An 8 mm stainless wire rope ends in an eye, and this part fills the eye. It sits still against the flat face of a hanging steel plate, which has an M16 thread at the eye's centre and a round foot of 95 mm radius. The rope pulls with up to 8.5 kN and leaves up to 8.2 degrees out of the eye's plane, when the beam that carries the plate stands at the end of its 5 degree swing. Three limits apply: the rope may not be bent tighter than 16 times its own diameter, its centre must stay within 14 mm of the plate to limit bending there, and a slack rope must not slip out sideways. The place is under water. Yearly need: four.

The thimble does not turn, so it needs no bearing, only a large smooth groove. It is turned from 6061 and anodised for the water. On a groove floor 166 mm across, 8.5 kN presses with 8,500 / (166 × 8) = 6.4 MPa, which aluminium carries easily.

The rope's centre runs on a 174 mm circle, nearly 22 times its diameter. The outside is 190 mm, the size of the plate's foot.

A width of 24 mm puts the rope 12 mm from the plate. The groove has a floor radius of 4.3 mm, a little over the rope's own, and flanks that open at 45 degrees. At the full 8.2 degree lean the rope bears on a flank, and leaves it where its path climbs at arcsin(tan 8.2° / tan 22.5°) = 20.4 degrees. Its centre is then 87 / cos 20.4° = 92.8 mm from the axis, and the point of contact 92.8 − 4 × sin 22.5° = 91.3 mm. That is inside the 95 mm rim, so the lean does not rub an edge. The groove is 12 mm deep, so a slack rope lies wholly below the rim. A 17.5 mm hole takes the M16 screw.

CAD program (FreeCAD, mm):

```python
"""Rope thimble."""

import math
import FreeCAD as App
import Part
from FreeCAD import Vector

ROPE_D = 8
ANCHOR_R = 95
THIMBLE_T = 24
SHEAVE_GROOVE_R = 4.3
SHEAVE_FLARE = 45
THREADS = {3: (5.5, 2.5, 3.4, 0.5), 4: (7, 3, 4.5, 0.7), 5: (8.5, 4, 5.5, 0.8), 6: (10, 5, 6.6, 1), 8: (13, 6, 9, 1.25),
           10: (16, 8, 11, 1.5), 12: (18, 10, 13.5, 1.75), 16: (24, 14, 17.5, 2), 20: (30, 17, 21, 2.5)}
CLEAR = {d: row[2] for d, row in THREADS.items()}
LEAD_IN = 0.8


def at_angle(radius, angle):
    return Vector(radius * math.cos(math.radians(angle)), 0, radius * math.sin(math.radians(angle)))


def half_section(*points):
    """Section of a turned piece from (diameter, z) corners; a third number chamfers that corner."""
    flat, outline = [Vector(p[0] / 2, 0, p[1]) for p in points], []
    for k, p in enumerate(points):
        sides = (flat[k - 1], flat[(k + 1) % len(flat)])
        outline += [flat[k] + (q - flat[k]).normalize() * p[2] for q in sides] if len(p) > 2 else [flat[k]]
    return Part.Face(Part.makePolygon(outline + [outline[0]]))


rope_r = ANCHOR_R - ROPE_D
width = THIMBLE_T
bore = CLEAR[16]

d, centre = 2 * (rope_r + ROPE_D), Vector(rope_r - ROPE_D / 2 + SHEAVE_GROOVE_R, 0, width / 2)
feet = [centre + at_angle(SHEAVE_GROOVE_R, side * (90 + SHEAVE_FLARE / 2)) for side in (-1, 1)]
rims = [foot + at_angle(2 * ROPE_D, side * SHEAVE_FLARE / 2) for foot, side in zip(feet, (-1, 1))]

section = half_section((bore, 0, LEAD_IN), (d, 0, 1), (d, width, 1), (bore, width, LEAD_IN))
wheel = section.revolve(Vector(0, 0, 0), Vector(0, 0, 1), 360)

arc = Part.Arc(feet[0], centre - Vector(SHEAVE_GROOVE_R, 0, 0), feet[1]).toShape()
flanks = Part.makePolygon([feet[1], rims[1], rims[0], feet[0]])
groove = Part.Face(Part.Wire([arc] + flanks.Edges))
wheel = wheel.cut(groove.revolve(Vector(0, 0, 0), Vector(0, 0, 1), 360))

result = wheel
Part.show(result)
```
